Solder ends at up to 400 V hang 2 mm above the earthed steel floor of a power supply, and live parts stand beside both side walls. Keep them apart electrically.

Millimetres: x from the front panel, y from the left side, z from the floor's top. The board's underside is at z 3.2. It covers x −194.5 to −32, y 4.5 to 84, and runs on to x −22.5 where y is below 29. Standoffs 5.4 across stand at −36.5/45.5, −36.5/78.5, −64.5/32, −97/78.5, −149/31 and −190/9.5.

A heat pad occupies the floor behind x −164.5, beyond y 31; only 12 V lies above it. On the left, steel tabs reach in to y 3.3. The right wall's face is at y 85.2, and a steel skirt comes down it to z 27.5. The inside runs warm, so the material must be flame-retardant. 200,000 a year.

Polycarbonate film, V0, 0.25 mm thick, insulates 400 V easily and takes only an eighth of the 2 mm under the solder ends. A steel-rule die cuts it flat, and its two flaps are folded hot on a 0.5 mm radius.

The floor part follows the board and runs 1 mm past its stepped front edge. The rear right corner is left out, 0.5 mm clear of the heat pad, because film there would block the heat.

Each flap is 27 mm high, so the right one ends 0.5 mm below the skirt. The left one stands at y 3.5, just inside the steel tabs, and the right one lies 0.1 mm off its wall. Neither touches the board's edges.

Holes of 6.2 mm drop over the 5.4 mm standoffs with 0.4 mm all round, and these locate the film without glue.

CAD program (OpenSCAD, mm):

```openscad
// Liner.

$fn = 96;

WIDTH = 86;
T = 0.8;  // sheet
BOARD_REAR = -194.5;
BOARD_FRONT = -32;
BOARD_NOSE = -22.5;
BOARD_STEP = 29;
MOUNTS = [[-36.5, 45.5], [-36.5, 78.5], [-64.5, 32], [-97, 78.5], [-149, 31], [-190, 9.5], [-190, 78.5]];  // the board's standoffs; the last stands in the corner that the film leaves out
FILM = 0.25;
FILM_R = 0.5;
LINER_NEAR = 3.5;
LINER_H = 27;
LINER_HOLE = 6.2;
GAP_PAD = [[-193, 31], [-164.5, 31], [-164.5, 81], [-185, 81], [-185, 73], [-193, 73]];

near = LINER_NEAR;
far = WIDTH - T - 0.1;
reach = FILM + FILM_R;
pad_x = GAP_PAD[1][0] + 0.5;  // the corner that it leaves to the gap pad
pad_y = GAP_PAD[1][1] - 0.5;
eps = 0.01;

// A wall with its bend, from x to the board's front; its outside is at y and faces side.
module flange(x, y, side) {
    axis = y - side * reach;  // the bend's centre line, at z = reach
    step = 360 / $fn;
    translate([x, 0, 0])
        rotate([90, 0, 90])
            linear_extrude(BOARD_FRONT - x)
                polygon([
                    [axis - side * eps, 0],  // laps into the floor
                    for (a = [0:step:90]) [axis + side * reach * sin(a), reach - reach * cos(a)],
                    [y, LINER_H],
                    [y - side * FILM, LINER_H],
                    for (a = [90:-step:0]) [axis + side * FILM_R * sin(a), reach - FILM_R * cos(a)],
                    [axis - side * eps, FILM]
                ]);
}

module liner() {
    linear_extrude(FILM)
        difference() {
            polygon([
                [BOARD_REAR, near + reach], [BOARD_NOSE + 1, near + reach],
                [BOARD_NOSE + 1, BOARD_STEP], [BOARD_FRONT + 1, BOARD_STEP],
                [BOARD_FRONT + 1, far - reach], [pad_x, far - reach],
                [pad_x, pad_y], [BOARD_REAR, pad_y]
            ]);
            for (p = MOUNTS)
                translate(p) circle(d = LINER_HOLE);
        }
    flange(BOARD_REAR, near, -1);
    flange(pad_x, far, 1);
}

liner();
```
